This piece carries the drive that pulls a robot's carriage along a standing toothed belt: a reducer (60 mm spigot, M6 on a 70 mm circle) with a 24-tooth, 8 mm pitch pulley, and two 80 mm idlers that turn on M10 shoulder screws and press on the belt's back. Measured from the carriage plate's top face, the belt's middle plane and the carriage's middle, the belt's back runs at z = -40, the wheels' near ends stand 3 mm off this piece and are 32 mm wide, and the plate offers M8 threads at x = -27, y = ±102 and a window from y = -90 to 90 whose straight edge at x = -35 is true to the belt; between x = -18 and 18 the window runs on to y = ±110, which lets the idlers through. The drive peaks at 1,484 N, a shelf closes the space at z = 93, and we build 300 a year.

Everything that guides the belt sits on one 16 mm plate of 6061, so pulley and idlers stay parallel. It is milled, with the reducer's 60 mm seat bored and the idler threads cut in the same piece.

An 80 mm idler on a belt back at -40 has its axis at z = 0, level with the carriage plate's top. A tongue therefore reaches 14 mm down into the window, and its back lies against the straight edge at x = -35, which squares the drive to the belt. The tongue is 160 mm wide, 10 mm clear at each end.

The pulley sits at z = 46 and the idlers at y = ±61. That wraps the belt about 215° round it, so some 14 teeth share the load. Two feet, 20 mm high, take long M8 screws from above. Over them the outline narrows toward the reducer and ends at z = 91, under the shelf.

CAD program (build123d, mm):

```python
"""Traverse plate."""

import math
from collections import namedtuple
from functools import cache
from build123d import *

X = Vector(1, 0, 0)
Z = Vector(0, 0, 1)
CUT = Mode.SUBTRACT


def grid(us, vs):
    return [(u, v) for u in us for v in vs]


def pair(half, middle=0):
    return (middle - half, middle + half)


CLEAR = {3: 3.4, 4: 4.5, 5: 5.5, 6: 6.6, 8: 9, 10: 11, 12: 13.5}  # ISO 273, medium
SINK = {4: 7.5, 5: 9.5, 6: 11, 8: 15, 12: 20}  # counterbores for ISO 4762
SEAT_STOCK = 0.4
BLOCK_H = 30
SPIGOT_PLAY = 0.04
LEAD_IN = 0.5
Gear = namedtuple("Gear", "size length spigot circle screw shaft reach key bore motor_spigot motor_circle motor_screw motor_shaft")
GEAR_80 = Gear(80, 130, 60, 70, 6, 20, 40, 6, 42, 70, 90, 5, 19)  # the PLE080 mounting, and an 80 mm motor flange
Teeth = namedtuple("Teeth", "count pitch outside depth radius back idler")  # HTD: the belt's tooth and back, and the radius of the idlers that run on its back
TEETH_8M, TEETH_5M = Teeth(24, 8, 59.7, 3.4, 2.6, 2.2, 40), Teeth(30, 5, 46.6, 2.1, 1.5, 1.5, 30)
DRIVE_T, SPACER_T, WHEEL_W = 16, 3, 32
BELT_OUT = SPACER_T + WHEEL_W / 2  # from the drive plate's face to the belt's middle
BELT_SQUEEZE = 0.2  # the anchors' screws pull the belt taut against the idlers, and the clamps press it into the anchors
IDLER_RISE = {teeth: teeth.back - BELT_SQUEEZE + teeth.idler for teeth in (TEETH_8M, TEETH_5M)}  # from the belt's tooth roots to an idler's axis
SIDE_TOP = 346
SEAT_T = 10
PAD_T = 12
BEAM_H = 100
BEAM_Z = SIDE_TOP + SEAT_T + PAD_T
TOP_T = 15
TOP_Z = BEAM_Z + BEAM_H + TOP_T
BEAM_RAIL_Z = TOP_Z - SEAT_STOCK
BEAM_BELT_Z = TOP_Z + 23
RISER_T = 15 + SEAT_STOCK
PLATE_T = 20
PLATE_Z = BEAM_RAIL_Z + BLOCK_H + RISER_T
BRIDGE_Z = PLATE_Z + PLATE_T
WINDOW_L = 180
TRAVERSE_PULLEY_Z, TRAVERSE_IDLERS = 594, pair(61)
TRAVERSE_FEET, TRAVERSE_FOOT_H = pair(102), 20


def prism(axis, corners, start, end, mode=Mode.ADD):
    """Extrudes an outline along x, y or z. A corner is (u, v), or (u, v, radius), on the other two axes."""
    start, end = sorted((start, end))
    plane = {"x": Plane.YZ.offset(start), "y": Plane.XZ.offset(-end), "z": Plane.XY.offset(start)}[axis]
    with BuildSketch(plane) as outline:
        Polygon(*[c[:2] for c in corners], align=None)
        for u, v, radius in [c for c in corners if len(c) == 3 and c[2]]:
            fillet(outline.vertices().sort_by_distance((u, v, 0))[0], radius)
    extrude(outline.sketch, end - start, dir=plane.z_dir, mode=mode)


def on(axis, level, points):
    """Points (u, v) on the plane at that level of an axis."""
    return [Vector({"x": (level, u, v), "y": (u, level, v), "z": (u, v, level)}[axis]) for u, v in points]


def rounds(points, way, d, length, mode=Mode.ADD):
    with Locations(*[Plane(origin=p, z_dir=way) for p in points]):
        Cylinder(d / 2, length, align=(Align.CENTER, Align.CENTER, Align.MIN), mode=mode)


def drill(points, way, d, depth):
    rounds(points, way, d, depth, CUT)


def lead_in(points, way, d):
    with Locations(*[Plane(origin=p, z_dir=way) for p in points]):
        Cone(d / 2 + LEAD_IN, d / 2, LEAD_IN, align=(Align.CENTER, Align.CENTER, Align.MIN), mode=CUT)


def ream(points, way, d, depth, both=False):
    """Fitting holes, with a lead-in at the mouth or at both ends."""
    drill(points, way, d, depth)
    lead_in(points, way, d)
    if both:
        lead_in([p + way * depth for p in points], -way, d)


def clear(points, way, m, depth, sink=0):
    """Clearance holes, counterbored so deep."""
    drill(points, way, CLEAR[m], depth)
    if sink:
        drill(points, way, SINK[m], sink)


def thread(points, way, m, depth):
    """Holes that are tapped over their whole depth."""
    drill(points, way, m, depth)


def polar(centre, radius, angle):
    return (centre[0] + radius * math.cos(angle), centre[1] + radius * math.sin(angle))


def bolt_circle(d, centre=(0, 0)):
    return [polar(centre, d / 2, math.radians(45 + 90 * k)) for k in range(4)]


def drive_seat(gear, centre, axis, back, out, idlers):
    """A drive plate's holes: the reducer stands on the face at back, and pulley and idlers on the other."""
    face = back + DRIVE_T * sum(out)
    drill(on(axis, back, [centre]), out, gear.bore, DRIVE_T)
    ream(on(axis, back, [centre]), out, gear.spigot + SPIGOT_PLAY, 4)
    clear(on(axis, face, bolt_circle(gear.circle, centre)), -out, gear.screw, DRIVE_T, gear.screw + 0.5)
    thread(on(axis, back, idlers), out, 10, DRIVE_T)


TRAVERSE_PLATE_X = (-BELT_OUT - DRIVE_T, -BELT_OUT)
TRAVERSE_SCREWS = grid((sum(TRAVERSE_PLATE_X) / 2,), TRAVERSE_FEET)
TRAVERSE_IDLER_Z = BEAM_BELT_Z + IDLER_RISE[TEETH_8M]


@cache
def make_traverse_plate():
    """The drive plate of the traverse: its tongue carries the idlers down to the belt.
    Here z counts from under the robot's foot: the carriage plate's top, z = 0 in the brief, is BRIDGE_Z = 548."""
    foot, tongue, shoulder = TRAVERSE_FEET[1] + 14, WINDOW_L / 2 - 10, BRIDGE_Z + TRAVERSE_FOOT_H
    right = [(tongue, TRAVERSE_IDLER_Z - 14, 6), (tongue, BRIDGE_Z, 6), (foot, BRIDGE_Z), (foot, shoulder, 2), (88, shoulder, 6), (46, TRAVERSE_PULLEY_Z + 45, 6)]
    with BuildPart() as part:
        prism("x", right + [(-c[0], *c[1:]) for c in right[::-1]], *TRAVERSE_PLATE_X)
        drive_seat(GEAR_80, (0, TRAVERSE_PULLEY_Z), "x", TRAVERSE_PLATE_X[0], X, grid(TRAVERSE_IDLERS, (TRAVERSE_IDLER_Z,)))
        clear(on("z", shoulder, TRAVERSE_SCREWS), -Z, 8, TRAVERSE_FOOT_H)
    return part.part


result = make_traverse_plate()
```
